This part closes the motor end of a hollow robot reducer and keeps its grease from the motor. Measure rearward from the housing's rear face.

The housing is 120 mm across, with a 104.96 mm spigot standing 2.5 high. An O-ring of 102 × 1 mm seals on the spigot's end. Twelve M4 link bolts pass through on a 111 mm circle. Two M3 × 10 screws, opposite each other and midway between bolts, hold the cover until those bolts are in; their threads start at the housing face and are 8 deep.

Inside, a carrier turns at 50 rpm: 94 mm across up to 3.5, then 59 mm up to 9. A 38 mm shaft runs out through the middle to 20, at 1,950 rpm, and takes a 38 × 48 × 4 seal. The motor's housing centres on a 70 h8 pilot at the back and is held by the same twelve bolts. Dry indoor air; 500 a year.

Everything here is round about one axis, so I turn the cover from a slice of C45 bar and drill it. It needs no hardening, as nothing runs on it.

A 105 mm bore centres it on the spigot. The O-ring's groove leaves 0.8 mm for the 1 mm cord, a squeeze of 20%. The inside follows the carrier in two steps, 96 and 61 mm across, which leaves 1 mm round it and 0.5 mm behind it.

The rim is 7 mm thick. That lets the M3 heads sink 3 mm, flush with the rear face, and still leaves 4 mm under them; the screws then reach 6 mm into their threads. The 70 mm pilot stands 8 mm high and holds the shaft seal in its end, where the seal can be changed from outside. A lip of 43 mm bore stops the seal going in too far.

The model, in build123d:

```python
"""Rear cover.

Depths (_Z) run rearward from the housing's front face; its rear face, the brief's datum, lies at z = 33 (HOUSING_L).
"""

from math import cos, radians, sin
from build123d import *

EDGE = 0.5  # chamfer of outer edges and of seats
LEAD_IN = 0.3  # chamfer of rings, tracks and holes that other pieces slide into
BREAK = 0.2  # chamfer of fine edges
RELIEF = 0.5  # how far the inside stands back from the carrier's rear faces
BODY_D, BODY_L, COVER_L = 120, 40, 7  # the outside is an h7 pilot
HOUSING_L = BODY_L - COVER_L
RIM_PCD, RIM_HOLES, RIM_HOLE_D, RIM_SINK_D = 111, 12, 4.3, 5.2  # for M4 bolts
RIM_PHASE = 180 / RIM_HOLES  # the two cover screws stand midway between bolt holes
COVER_SCREWS = 2
COVER_M = 3
COVER_SEAT_D, SPIGOT_Z = 105, 35.5  # the housing's spigot centres the cover and ends at SPIGOT_Z
FLANGE_D = 94
CARRIER_BACK_Z = 36.5
CARRIER_BOSS_D = 59
CARRIER_BOSS_Z = 42
ORING_BORE_D = 102
ORING_ROOM = 0.8
COVER_FLOOR_Z = SPIGOT_Z + BREAK
COVER_ROOM_D, COVER_ROOM_Z = FLANGE_D + 2, CARRIER_BACK_Z + RELIEF
COVER_WELL_D, COVER_WELL_Z = CARRIER_BOSS_D + 2, CARRIER_BOSS_Z + RELIEF
PILOT_D, PILOT_Z = 70, 48  # h8 pilot for the motor's housing
SEAL_D = 48
SEAL_W = 4
SEAL_STOP_D = 43
COVER_HOLE_D, COVER_HEAD_D, COVER_HEAD_Z = 3.4, 6, BODY_L - COVER_M


def polar(r, angle):
    return r * cos(radians(angle)), r * sin(radians(angle))


def circle_of(pcd, count, phase=0):
    return [polar(pcd / 2, phase + k * 360 / count) for k in range(count)]


def at_depth(z, points, flip=False):
    return [Location((x, y, z), (180 * flip, 0, 0)) for x, y in points]


RIM_AT = circle_of(RIM_PCD, RIM_HOLES, RIM_PHASE)
COVER_SCREW_AT = circle_of(RIM_PCD, COVER_SCREWS)

outside, seat, rib, room, well = (d / 2 for d in (BODY_D, COVER_SEAT_D, ORING_BORE_D, COVER_ROOM_D, COVER_WELL_D))
pilot, seal, stop = (d / 2 for d in (PILOT_D, SEAL_D, SEAL_STOP_D))
groove_z = SPIGOT_Z + ORING_ROOM
with BuildPart() as cover:
    with BuildSketch(Plane.XZ):
        Polygon(
            (seat, groove_z), (seat, HOUSING_L + LEAD_IN), (seat + LEAD_IN, HOUSING_L),
            (outside - BREAK, HOUSING_L), (outside, HOUSING_L + BREAK), (outside, BODY_L - BREAK), (outside - BREAK, BODY_L),
            (pilot, BODY_L), (pilot, PILOT_Z - EDGE), (pilot - EDGE, PILOT_Z), (seal + EDGE, PILOT_Z), (seal, PILOT_Z - EDGE),
            (seal, PILOT_Z - SEAL_W), (stop, PILOT_Z - SEAL_W), (stop, COVER_WELL_Z), (well, COVER_WELL_Z), (well, COVER_ROOM_Z),
            (room, COVER_ROOM_Z), (room, COVER_FLOOR_Z), (rib, COVER_FLOOR_Z), (rib, groove_z), align=None)
    revolve(axis=Axis.Z)
    with Locations(*at_depth(BODY_L, RIM_AT)):
        CounterSinkHole(RIM_HOLE_D / 2, RIM_SINK_D / 2, COVER_L, counter_sink_angle=90)
    with Locations(*at_depth(BODY_L, COVER_SCREW_AT)):
        CounterBoreHole(COVER_HOLE_D / 2, COVER_HEAD_D / 2, BODY_L - COVER_HEAD_Z, COVER_L)

result = cover.part
```
